The head of a mitre saw tilts to the left for bevel cuts. This is the fixed half of the tilt joint, standing on the turntable. Datum: the turntable's axis and top face, y to the rear.

- The tilting half has a flat rear face at y = 176 mm, and reaches back over the fixed half 71 mm above the tilt axis. It turns about a 12 mm shoulder screw along y, at x = 0 and table height.
- It is locked by an M10 bolt, 48 mm above that screw at 0°, at any angle from 0 to 45°.
- Its flanks are at x = ±22 mm; adjustable stops are needed at 0 and 45°.
- The turntable is recessed between x = −34 and 34 mm, 30 mm deep.
- Loads: 50 N·m about the tilt axis; 70 N·m tipping it forward.
- The angle is read from behind, by a pointer on the tilting half. At 0° its tip is at x = −10 mm, 62 mm above the tilt axis.
- Chips and oil. 400 a year.

This half must be stiff, and must slide and clamp against its partner without galling, so I choose sand-cast iron. The faces that matter are milled.

A 20 mm thick wall of 68 mm radius stands behind the tilting half. It has a reamed 12 mm hole for the axis and a curved slot, 11 mm wide, for the lock bolt. The slot runs 2° past each end, so the stops decide the angle and not the slot. Holding 50 N·m at 48 mm takes 1.04 kN; with friction of 0.15 on both faces of the wall, the bolt needs 3.5 kN.

Two feet reach forward on either side of the recess, each with two M6 screws. Tipping forward, the rear pair act 35 mm behind the front edge and share 70 / 0.035 = 2 kN.

A lug on the right takes an M6 stop screw for 0°, and the left foot takes another for 45°. Ten lines on the rear face mark every 5°.

CAD program (CadQuery, mm):

```python
"""Lower bracket."""

from math import cos, radians, sin, sqrt
import cadquery as cq

SIDES = (1, -1)
DRAFT = 1.2


def polar(r, angle, centre=(0, 0)):
    return centre[0] + r * cos(radians(angle)), centre[1] + r * sin(radians(angle))


TILT_Y, TILT_T, TILT_R, LOCK_R, BEVEL, TILT_FOOT = 176, 20, 68, 48, 45, 14  # slotted wall behind the tilting half
TILT_SCREWS = [(s * 62, y) for s in SIDES for y in (142, 168)]
BEVEL_OVER, SQUARE_STOP, STOP_LUG, BEVEL_STOP, STOP_SEAT = 2, (164, 38), (28, 46), (-60, 155), 13  # stop screws true 0 and 45 degrees
BEVEL_ZERO = 99

TILT_FACE = [(STOP_LUG[0] - 0.5, -30), (STOP_LUG[0] - 0.5, 90), (-90, 90), (-90, TILT_FOOT + 1), (-47.5, TILT_FOOT + 1), (-47.5, -30)]


def front(y):
    """A workplane seen from the front; it extrudes towards -y."""
    return cq.Workplane("XZ", origin=(0, y, 0))


def curved_slot(plane, r, start, end, width):
    middle, half = (start + end) / 2, width / 2
    return (
        plane.moveTo(*polar(r + half, start))
        .threePointArc(polar(r + half, middle), polar(r + half, end))
        .threePointArc(polar(half, end + 90, polar(r, end)), polar(r - half, end))
        .threePointArc(polar(r - half, middle), polar(r - half, start))
        .threePointArc(polar(half, start - 90, polar(r, start)), polar(r + half, start))
        .close()
    )


# casting
rear = TILT_Y + TILT_T + 1.5
wall_x = sqrt(TILT_R**2 - 1.5**2)
wall = (
    front(rear)
    .moveTo(-wall_x, -1.5)
    .lineTo(wall_x, -1.5)
    .threePointArc((0, TILT_R), (-wall_x, -1.5))
    .close()
    .extrude(rear - TILT_Y + 1.5, taper=2)
)
hub = front(rear).circle(19).extrude(rear - TILT_Y + 1.5, taper=2)

foot = cq.Sketch().rect(24, TILT_FOOT + 4).vertices().fillet(2)
feet = (
    front(rear)
    .pushPoints([(s * 60, (TILT_FOOT - 2) / 2) for s in SIDES])
    .placeSketch(foot)
    .extrude(rear - 133, taper=DRAFT)
)

lug = cq.Sketch().rect(STOP_LUG[1] - STOP_LUG[0], 20).vertices().fillet(3)
stop_lug = (
    front(TILT_Y)
    .pushPoints([(sum(STOP_LUG) / 2, SQUARE_STOP[1])])
    .placeSketch(lug)
    .extrude(TILT_Y - SQUARE_STOP[0] + 10, taper=DRAFT)
)
body = wall.union(hub).union(feet).union(stop_lug)

# machined faces
body = (
    body.cut(front(TILT_Y + TILT_T).rect(200, 200).extrude(-5))
    .cut(front(TILT_Y).polyline(TILT_FACE).close().extrude(5))
    .cut(cq.Workplane("XY").pushPoints([(s * 57, 160) for s in SIDES]).rect(66, 80).extrude(-5))
)

# bevel slot and scale
bevel_slot = curved_slot(front(TILT_Y), LOCK_R, 90 - BEVEL_OVER, 90 + BEVEL + BEVEL_OVER, 11).extrude(-TILT_T)
bevel_ticks = (
    front(TILT_Y + TILT_T)
    .polarArray(TILT_R - 5.5, BEVEL_ZERO, BEVEL, BEVEL // 5 + 1)
    .slot2D(6, 1)
    .extrude(0.3)
)
body = body.cut(bevel_slot).cut(bevel_ticks)

# holes; threads are plain, at the major diameter
foot_top = cq.Workplane("XY", origin=(0, 0, TILT_FOOT + 1))
body = body.copyWorkplane(front(TILT_Y)).pushPoints([(0, 0)]).hole(12, TILT_T + 2)
body = body.copyWorkplane(foot_top).pushPoints(TILT_SCREWS).cboreHole(6.6, 11, 7)
body = body.copyWorkplane(foot_top).pushPoints([BEVEL_STOP]).cboreHole(6, 13, TILT_FOOT + 1 - STOP_SEAT)
body = (
    body.copyWorkplane(cq.Workplane("YZ", origin=(STOP_LUG[1], 0, 0)))
    .pushPoints([SQUARE_STOP])
    .hole(6, STOP_LUG[1] - STOP_LUG[0] + 2)
)

result = body
```
